The upper support of a ball launcher's gear train also carries the motor and lines up the drive with the column it swings on. Origin: column axis; z from the table.

- A lower plate, top at z 158.5, has 3.2 mm holes at (14, ±24), (90, -25), (93, 52).
- Column 19 mm, with a 4 x 40 mm cross pin along y at z 182.9. The column comes in from above; the pin sets its angle.
- A cover's ceiling lies at z 185.2 near the column.
- Feed shaft at (58, 0) in a flanged bush, 8 mm outside.
- Gear pins, 3 mm, end at z 183.5 at (46, 20.8) and (70, 20.8); their gears end at z 172 and 179.5.
- Motor above, 70 g, at (74.2, 44.4): 10 mm boss, M2.5 holes 8 mm to each side in x.
- Its lead, with a 10 mm plug way, passes at (46, -16) and is clipped near (20, -12) at z 171, level with the port by which it enters the column.
- 4,000 a year.

Gears run well only if their axes stay in place, so one moulding locates the shaft's bush, both gear pins, the motor and the column. It is ABS, which shrinks little, with a 2.5 mm plate from z 182.5 to 185.

Four legs, 24 mm long, reach down to the lower plate and take screws from below; no separate spacers are needed. Two bosses hang down to 0.4 mm above the gears and support the pins' upper ends in 3.1 mm bores.

The cross pin lies in a groove that is open at the top, so the column simply drops in. The pin's top is at z 184.9, and the cover's ceiling keeps it there. The plate is thickened under the groove, which leaves about 2 mm of floor.

The bush's seat is 5 mm deep and 0.05 mm tight, light enough not to crack ABS. Legs and bores all draw along z, so the mould needs no slides.

The model, in CadQuery:

```python
"""Gear plate."""

import math
import cadquery as cq

DRAFT, RIB_DRAFT = 1.0, 0.6
PILOT = 2.4
BOSS = 6.4
LIGHT_PRESS = 0.05
LAND = 2.8
PLUG_WAY = 10
COLUMN_D = 19
COLUMN_PORT_Z = 171
CROSS_PIN_D = 4
PLATE_PIN_Z = 182.9
PLATE_PIN_L = 40
SHAFT_X = 58
SHAFT_D = 6
MODULE = 0.8
PINION = 12
WHEEL = 48
STAGE_WAYS = (120, 0, 80)
PIN_D = 3
PIN_Z = 153.5
PIN_L = 30
STAGE_Z = (160, 167.5)
STAGE_PINION_H = 8
STAGE_WHEEL_H = 4
CHASSIS_Z = (156, 158.5)
GEAR_PLATE_Z, GEAR_PLATE_LEGS = (182.5, 185), [(14, 24), (14, -24), (90, -25), (93, 52)]
LEAD_HOLE = (46, -16)
PLATE_CLIP_AT = (20, -12)
SHAFT_BUSH = (SHAFT_D, 8, 6, 12, 1)
MOTOR_BOSS = (10, 2.5)
MOTOR_HOLES = 16
LEAD_CLIP_T = 0.8
LEAD_D = 4


def polar(at, r, angle):
    return at[0] + r * math.cos(math.radians(angle)), at[1] + r * math.sin(math.radians(angle))


SHAFT_AT, STAGE = (SHAFT_X, 0), MODULE * (PINION + WHEEL) / 2
STAGES = [polar(SHAFT_AT, STAGE, STAGE_WAYS[0])]
STAGES.append(polar(STAGES[0], STAGE, STAGE_WAYS[1]))
MOTOR_AT = polar(STAGES[1], STAGE, STAGE_WAYS[2])
MOTOR_SCREWS = [(-MOTOR_HOLES / 2, 0), (MOTOR_HOLES / 2, 0)]
LEAD_CLIP_RISE = LEAD_D / 2 + LEAD_CLIP_T + 0.1
PLATE_CLIP_Z = COLUMN_PORT_Z + LEAD_CLIP_RISE


def discs(d, points, z0, z1, taper=0.0):
    """Round pads or pockets from height z0 to z1. They narrow by taper on the way."""
    return (
        cq.Workplane("XY", origin=(0, 0, z0))
        .pushPoints(points)
        .circle(d / 2)
        .extrude(z1 - z0, taper=taper)
    )


def seat(d, at, z0, z1, lead=0.4, land=LAND):
    """A bore from z0 up to z1: a lead-in chamfer, a drafted length and a parallel land."""
    mouth = d / 2 + (z1 - z0 - lead - land) * math.tan(math.radians(0.7))
    return (
        cq.Workplane("XZ", origin=(at[0], at[1], 0))
        .polyline([
            (0, z0),
            (mouth + lead, z0),
            (mouth, z0 + lead),
            (d / 2, z1 - land),
            (d / 2, z1),
            (0, z1),
        ])
        .close()
        .revolve(360, (0, 0, 0), (0, 1, 0))
    )


def bosses(body, points, z0, z1, depth, d=BOSS, hole=PILOT):
    """Screw bosses that grow from z0 down to z1, with pilot holes in their ends."""
    root = d + 2 * (z0 - z1) * math.tan(math.radians(RIB_DRAFT))
    return (
        body.union(discs(root, points, z0, z1, RIB_DRAFT))
        .cut(discs(hole, points, z1, z1 + depth, RIB_DRAFT))
    )


def pin_bed():
    """The groove in which the column's cross pin lies, under the cover."""
    r, top = CROSS_PIN_D / 2, GEAR_PLATE_Z[1]
    return (
        cq.Workplane("XZ")
        .moveTo(-r, PLATE_PIN_Z)
        .threePointArc((0, PLATE_PIN_Z - r), (r, PLATE_PIN_Z))
        .lineTo(r + 0.3, top)
        .lineTo(-r - 0.3, top)
        .close()
        .extrude(PLATE_PIN_L / 2 + 0.4, both=True)
    )


under, top = GEAR_PLATE_Z
plate = (
    cq.Workplane("XY", origin=(0, 0, under))
    .polyline([(-14, -12), (10, -31), (98, -31), (98, 60), (56, 60), (10, 31), (-14, 12)])
    .close()
    .extrude(top - under)
    .edges("|Z")
    .fillet(4)
)
plate = bosses(plate, GEAR_PLATE_LEGS, under, CHASSIS_Z[1], 9, BOSS - 0.4)
plate = plate.cut(discs(3.6, GEAR_PLATE_LEGS, top, CHASSIS_Z[1] + 11, RIB_DRAFT))

pin_pad = (
    cq.Workplane("XY", origin=(0, 0, under))
    .placeSketch(cq.Sketch().rect(CROSS_PIN_D + 4.6, PLATE_PIN_L + 4.6).vertices().fillet(3))
    .extrude(-3.8, taper=DRAFT)
)
plate = (
    plate.union(discs(COLUMN_D + 4.4, [(0, 0)], under, under - 4, DRAFT))
    .union(pin_pad)
    .cut(seat(COLUMN_D + 0.1, (0, 0), under - 4, top))
    .cut(pin_bed())
)
plate = bosses(plate, [PLATE_CLIP_AT], under, PLATE_CLIP_Z, top - PLATE_CLIP_Z)

for at, z in zip(STAGES, STAGE_Z):
    end = z + STAGE_PINION_H + STAGE_WHEEL_H + 0.4
    plate = (
        plate.union(discs(7, [at], under, end, DRAFT))
        .cut(seat(PIN_D + 0.1, at, end, PIN_Z + PIN_L + 0.4))
    )

bush_top = under + SHAFT_BUSH[2] - 1
motor_screws = [(MOTOR_AT[0] + x, MOTOR_AT[1]) for x, _ in MOTOR_SCREWS]
plate = (
    plate.union(discs(SHAFT_BUSH[1] + 4.4, [SHAFT_AT], top, bush_top, DRAFT))
    .cut(seat(SHAFT_BUSH[1] - LIGHT_PRESS, SHAFT_AT, under, bush_top))
    .cut(discs(MOTOR_BOSS[0] + 0.2, [MOTOR_AT], under, top))
    .cut(discs(2.7, motor_screws, under, top))
    .cut(discs(PLUG_WAY, [LEAD_HOLE], under, top))
)

result = plate
```
